A coil spring has to press on the centre of a rubber diaphragm in a water valve, and this part goes between them. Datum is the dry upper face of the diaphragm's centre.

- Stem: an 8 mm shoulder ends at the datum, and an M6 thread continues to 14.5 mm above it. A lock nut, 10 mm across flats and 7 mm high, clamps the part down on the shoulder.
- Spring: 27 mm outside, 19 mm inside, seat 3 mm above the datum, up to 700 N. It must stay centred.
- Diaphragm: its fold rises from the centre at 33.2 mm diameter, to 5 mm above the datum, and rolls against this part as the stem moves 4.4 mm.

The space is vented and may be damp. Plan for 100,000 a year.

The plate is 32.6 mm across, so it backs the diaphragm almost to the fold and leaves 0.3 mm a side for the rubber to roll. Water pressure then passes straight through the plate into the spring, and the stem's thread doesn't carry it.

It is 3 mm thick under the spring. A spigot 18.4 mm across fits the spring's 19 mm bore and rises another 3 mm. That gives the lock nut a seat 6 mm above the datum, and leaves 1.5 mm of thread showing beyond the nut. The 6.2 mm hole passes the thread but not the 8 mm shoulder, so the nut tightens metal on metal.

All steps face along one axis, which suits pressing and sintering. Stainless steel copes with the damp. The lower edge is bevelled and the plate tumbled, because a sharp rim would cut the diaphragm.

CAD program (CadQuery, mm):

```python
"""Spring plate."""

import cadquery as cq

SPRING_OD = 27
WIRE = 4
SPRING_SPIGOT = SPRING_OD / 2 - WIRE - 0.3
PLATE_R = 16.5
PLATE_T = 3
PLATE_H = 6
PLATE_HOLE = 6.2


r = PLATE_R - 0.2
plate = (
    cq.Workplane("XZ")
    .polyline([(0, 0), (r - 0.9, 0), (r - 0.2, 0.5), (r, 0.5), (r, PLATE_T), (0, PLATE_T)])
    .close()
    .revolve(360, (0, 0, 0), (0, 1, 0))
)
spigot = cq.Workplane("XY").circle(SPRING_SPIGOT).extrude(PLATE_H)

result = plate.union(spigot).faces(">Z").workplane().hole(PLATE_HOLE)
```
